We need 60 uprights a year for a wheeled indoor frame, in which a child's walking robot slides up and down on plain bushes of 20.35 mm bore. Measured from the upright's foot, a split block of 20.05 mm bore grips the lowest 31 mm, with an M6 screw crossing from side to side at 17 mm; at 844 mm the top meets the shoulder of a 14.7 mm spigot that reaches 40 mm down inside, held by an M4 screw from behind 18 mm below the top and a 6 mm dowel from side to side 9 mm below it. It carries 270 N and a forward moment of 36 N m, every kilogram counts, and a therapist standing behind sets a clamped collar's lower edge anywhere from 294 to 504 mm, alike on both uprights.

The bushes and the spigot settle the tube at 20 mm outside with a 2.5 mm wall, so material is the main choice. The section modulus is 537 mm³, and 36 N m gives 67 MPa.

Stiffness is the weak side: under that moment the upright leans about 3°. Steel would bring it to 1° but weigh 0.9 kg instead of 0.33. I keep aluminium and take 7075-T6, which is no stiffer than 6061 but leaves more reserve for knocks and for the robot dropping onto the collar.

The tube is sawn to 844 mm and drilled in a jig, all but the dowel hole. That one is drilled and reamed to 5.98 mm through tube and spigot together, once the M4 screw holds them. The dowel is then a press fit in both, so the top joint has no play. Twenty-two marks, 10 mm apart and 0.3 mm deep, are engraved on the rear face, so both collars can be set to the same height.

The part in CadQuery (millimetres):

```python
"""Post."""

import cadquery as cq

POST_D, POST_WALL, POST_FOOT, POST_TOP = 20, 2.5, 131, 975
SPIGOT_SCREW = 18
SPIGOT_PIN = 9
RAIL_Z = 116
TEE_BOLT_Z = 32
COLLAR_Z = 425
POST_TICKS, TICK_WIDE, TICK_DEEP = [COLLAR_Z - POST_FOOT + step for step in range(0, 211, 10)], 1.6, 0.3  # the collars' scale, behind the posts
PRESS = 0.02
CLEARANCE = {2.5: 2.9, 3: 3.4, 4: 4.5, 5: 5.5, 6: 6.6}


def make_post():
    long = POST_TOP - POST_FOOT
    post = cq.Workplane("XY").circle(POST_D / 2).circle(POST_D / 2 - POST_WALL).extrude(long)
    tee_bolt = (
        cq.Workplane("YZ")
        .center(0, RAIL_Z + TEE_BOLT_Z - POST_FOOT)
        .circle(CLEARANCE[6] / 2)
        .extrude(POST_D, both=True)
    )
    spigot_screw = (
        cq.Workplane("XZ", origin=(0, POST_D, long - SPIGOT_SCREW))
        .circle(CLEARANCE[4] / 2)
        .extrude(POST_D)
    )
    spigot_pin = (
        cq.Workplane("YZ")
        .center(0, long - SPIGOT_PIN)
        .circle((6 - PRESS) / 2)
        .extrude(POST_D, both=True)
    )
    ticks = (
        cq.Workplane("XZ", origin=(0, POST_D, 0))
        .pushPoints([(0, z) for z in POST_TICKS])
        .rect(2 * POST_D, TICK_WIDE)
        .extrude(POST_D / 2 + TICK_DEEP)
    )
    return post.cut(tee_bolt).cut(spigot_screw).cut(spigot_pin).cut(ticks)


result = make_post()
```
